A small acrylic magnifier has to stand over a protractor's scale, and your part carries it. Origin: pivot axis and the disc's top face. The scale lies towards −y.

The lens's underside is at height 8.5. A socket opens there, centred on y = −16.8, 22.9 mm wide, 1.0 mm thick and 4 mm deep, for bonding. On the disc, M2 screws with 4 mm heads go in at (±8, −11). The disc's top ends at y = −19.1, and nothing may stand beyond that edge below the lens, or it hides the reading. A blade arm with a round end of 9.5 mm radius, 2 mm thick, occupies the middle of the disc.

The load is the lens, a few grams, plus knocks from hands and bench, after which it must spring back. Oil and coolant reach it. 3,000 a year, and no press dies.

Knocks matter more here than weight, so I use 0.8 mm sheet of 420 stainless. It is laser-cut flat, bent while soft on a brake, then hardened to a spring temper so that it returns after a blow.

The upright is 22.5 mm wide and 12.5 mm high. Its top 4 mm fill the lens's socket, with 0.1 mm on each face for adhesive. The back is at y = −17.2, inside the disc's edge, so the scale stays in view.

The foot is cut away to 10.2 mm radius, 0.7 mm clear of the arm's round end. Its 2.4 mm screw holes give a little room to line up the lens. They end 3 mm before the bend, so bending does not distort them. The inside bend radius is 1.2 mm. Two slots 1.4 mm wide run through the bend and leave less metal to fold.

CAD program (build123d, mm):

```python
"""Lens bracket."""

from build123d import *

M2_CLEAR = 2.2
DISC_TOP = 7
BRACKET_SCREWS = [(-8, -11), (8, -11)]
LENS_Z = 15.5
BRACKET_W, BRACKET_T, BRACKET_TOE, BRACKET_CLEAR_R, BEND_R = 22.5, 0.8, -7, 10.2, 1.2
UPRIGHT_Y = -16.8
SOCKET_DEPTH = 4
BEND_SLOT_X, BEND_SLOT_Y, BEND_SLOT_W, BEND_SLOT_TOP = 4.8, -12, 1.4, 4


def bracket_foot(back, slot_end):
    """The bracket in plan, from its toes to y = back; two slots ease the bend."""
    with BuildSketch() as foot:
        with Locations((0, BRACKET_TOE)):
            Rectangle(BRACKET_W, BRACKET_TOE - back, align=(Align.CENTER, Align.MAX))
        Circle(BRACKET_CLEAR_R, mode=Mode.SUBTRACT)
        fillet(foot.vertices().group_by(Axis.Y)[-1], 2.5)
        with Locations(*BRACKET_SCREWS):
            Circle(M2_CLEAR / 2 + 0.1, mode=Mode.SUBTRACT)
        with Locations((0, (BEND_SLOT_Y + slot_end) / 2)), GridLocations(2 * BEND_SLOT_X, 0, 2, 1):
            SlotCenterToCenter(BEND_SLOT_Y - slot_end, BEND_SLOT_W, rotation=90, mode=Mode.SUBTRACT)
    return foot.sketch


back, height = UPRIGHT_Y - BRACKET_T / 2, LENS_Z + SOCKET_DEPTH - DISC_TOP
with BuildPart() as bracket:
    with BuildSketch(Plane.YZ) as section:
        with Locations((back, 0)):
            Rectangle(BRACKET_TOE - back, BRACKET_T, align=Align.MIN)
            Rectangle(BRACKET_T, height, align=Align.MIN)
        fillet(section.vertices().sort_by_distance((back + BRACKET_T, BRACKET_T))[0], BEND_R)
        fillet(section.vertices().sort_by_distance((back, 0))[0], BEND_R + BRACKET_T)
    extrude(amount=BRACKET_W / 2, both=True)
    with BuildSketch():
        Rectangle(BRACKET_W, -2 * back)
        add(bracket_foot(back, back), mode=Mode.SUBTRACT)
    extrude(amount=BEND_SLOT_TOP, mode=Mode.SUBTRACT)
    with BuildSketch(Plane.XZ), Locations((0, BEND_SLOT_TOP)), GridLocations(2 * BEND_SLOT_X, 0, 2, 1):
        Circle(BEND_SLOT_W / 2)
    extrude(amount=-back, mode=Mode.SUBTRACT)

result = bracket.part
```
